What the torch bolts to, at the end of a welding robot's wrist. The front must be ISO 9409-1-63-4-M6: 80 mm h8 rim, 40 mm recess, four M6 on 63 mm and a 6 mm pin hole on the same circle.

The back sits on the output of a hollow reducer: 76 mm in diameter, 39 mm bore, eight M4 threads on 63 mm, set midway between the M6 and the pin's direction. Take that face as datum. The finished front is to be 12 mm ahead of it.

A 32 mm hose pack runs through the middle. Behind the datum the reducer's 39 mm input spins around it at up to 2,500 rpm, and the hose must never touch it. Grease is kept in by two lip seals: one for an 80 mm shaft, 2 to 7 mm ahead of the datum, and one for a 38 mm shaft, 49 to 53 mm behind it. The joint on the reducer's face is closed with liquid gasket.

Loads: 6 kg, 12 N m of tilt, 50 N m of drive torque. 400 a year.

The seals and the spinning input suggest one piece: a flange with a long sleeve behind it. I turn it from C45 bar, which gives the M6 threads strength and both seals a steel surface, and blacken it.

The sleeve is 38 mm outside and 35 inside. It reaches 55 mm back, past the rear seal, so the hose has a wall between it and the fast input for the whole way. It clears that input by 0.5 mm. Its bore leaves 1.5 mm around the hose, and its edges are broken where the hose enters and leaves.

A short 38.96 mm step centres the flange in the reducer's bore. Eight M4 screws with sunk heads hold it. At 6 kN each, friction carries 8 × 6 × 0.15 × 31.5 = 227 N m, against 50 needed. The liquid gasket has to cover the face around every hole, since the M4, M6 and pin holes all open into that joint. Should it lower the friction to 0.1, 151 N m are left. The M4 screws share the 63 mm circle with the M6 threads and the pin, with about 5 mm of steel between neighbours.

The model, in CadQuery:

```python
"""Tool flange."""

import cadquery as cq

FLANGE_X = 112
LEAD_IN = 0.6
PLAY = 0.04
REDUCER_BORE = 39
SEAL_SLEEVE_BORE = 38
DOWEL = 6
BODY_REAR = 45
CASE_6_X = 86
OUTPUT_6_X = CASE_6_X + 14
TOOL_RIM, TOOL_RECESS, SLEEVE_BORE, TOOL_PIN = 80, 40, 35, [(31.5, 0)]  # ISO 9409-1-63-4-M6
BOLT_CIRCLE = 63
FLANGE_SCREW_CLEARANCE, FLANGE_SCREW_COUNTERBORE, FLANGE_SCREW_SUNK = 4.5, 8, 4.5
TOOL_SCREW = 6

face, sleeve, pilot, rim, rear = FLANGE_X - OUTPUT_6_X, SEAL_SLEEVE_BORE / 2, (REDUCER_BORE - PLAY) / 2, (TOOL_RIM - 0.02) / 2, BODY_REAR - OUTPUT_6_X
bore, recess = SLEEVE_BORE / 2, TOOL_RECESS / 2

flange = (
    cq.Workplane("XZ")
    .polyline([
        (bore, rear + 0.6),
        (bore + 0.6, rear),
        (sleeve - 0.5, rear),
        (sleeve, rear + 0.5),
        (sleeve, -4),
        (pilot, -3),
        (pilot, 0),
        (rim - LEAD_IN, 0),
        (rim, LEAD_IN),
        (rim, face - LEAD_IN),
        (rim - LEAD_IN, face),
        (recess + LEAD_IN, face),
        (recess, face - LEAD_IN),
        (recess, face - 6),
        (bore + 1, face - 6),
        (bore, face - 7),
    ])
    .close()
    .revolve(360, (0, 0, 0), (0, 1, 0))
)

flange = (
    flange.faces(">Z").workplane(origin=(0, 0, 0))
    .polarArray(BOLT_CIRCLE / 2, 22.5, 360, 8)
    .cboreHole(FLANGE_SCREW_CLEARANCE, FLANGE_SCREW_COUNTERBORE, FLANGE_SCREW_SUNK)
    .faces(">Z").workplane(origin=(0, 0, 0))
    .polarArray(BOLT_CIRCLE / 2, 45, 360, 4)
    .hole(TOOL_SCREW)
    .faces(">Z").workplane(origin=(0, 0, 0))
    .pushPoints(TOOL_PIN)
    .hole(DOWEL)
)

result = flange
```
